- Lets air into a reagent bottle as a pump on top draws liquid out, and keeps dust and splashes from falling in.
- Air flow: 0.7 mL/s, with less than 1 mbar lost.
- Opening to the room: 2 mm across at most.
- Port: horizontal, M8 × 1, in a round block. Distances from the block's axis: port mouth 17.4 mm, outer face of the surrounding cover 19 mm. The cap's shoulder bears on that face.
- A vertical airway crosses the port and reaches out to 11.75 mm from the axis. It must stay open.
- Turned by wet, gloved fingers, without tools.
- Vapour of dilute acids and alkalis; wiped with ethanol.
- Yearly need: 2,000.

Very little air is asked for, so the hole can be small. At 1.5 mm it has 1.77 mm², and 0.7 mL/s passes at 0.4 m/s. The loss is well below a millibar.

PP bears the vapours and ethanol. The cap is moulded and parted at its shoulder.

The threaded shank is 7 mm long under the shoulder. It ends 12 mm from the block's axis, 0.25 mm short of the airway, with 5.4 mm of it inside the port. A 4 mm bore runs up the shank into the head, so only the last 2 mm is the fine hole. This also keeps the moulding from being a solid lump.

The head is 12 mm across and 3.6 mm high. Twelve small ribs round it give gloved fingers a grip.

The part in CadQuery (millimetres):

```python
"""Vent cap."""

import cadquery as cq

DRAFT = 1
ROOT = 0.6
VENT_D = 8

# z from its shoulder
cap = (
    cq.Workplane("XZ")
    .polyline([
        (0, -7),
        (VENT_D / 2 - 0.6, -7),
        (VENT_D / 2, -6.4),
        (VENT_D / 2, 0),
        (6, 0),
        (5.9, 3),
        (5.3, 3.6),
        (0, 3.6),
    ])
    .close()
    .revolve(360, (0, 0, 0), (0, 1, 0))
)

grips = (
    cq.Workplane("XY")
    .polarArray(5.6, 0, 360, 12)
    .circle(1.6 / 2)
    .extrude(2.8, taper=DRAFT)
)

bore = (
    cq.Workplane("XY", origin=(0, 0, -7))
    .circle(4 / 2)
    .extrude(7 + 1.6, taper=DRAFT)
    .faces(">Z")
    .edges()
    .fillet(ROOT)
)

vent = cq.Workplane("XY").cylinder(10, 0.75)

result = cap.union(grips).cut(bore).cut(vent)
```
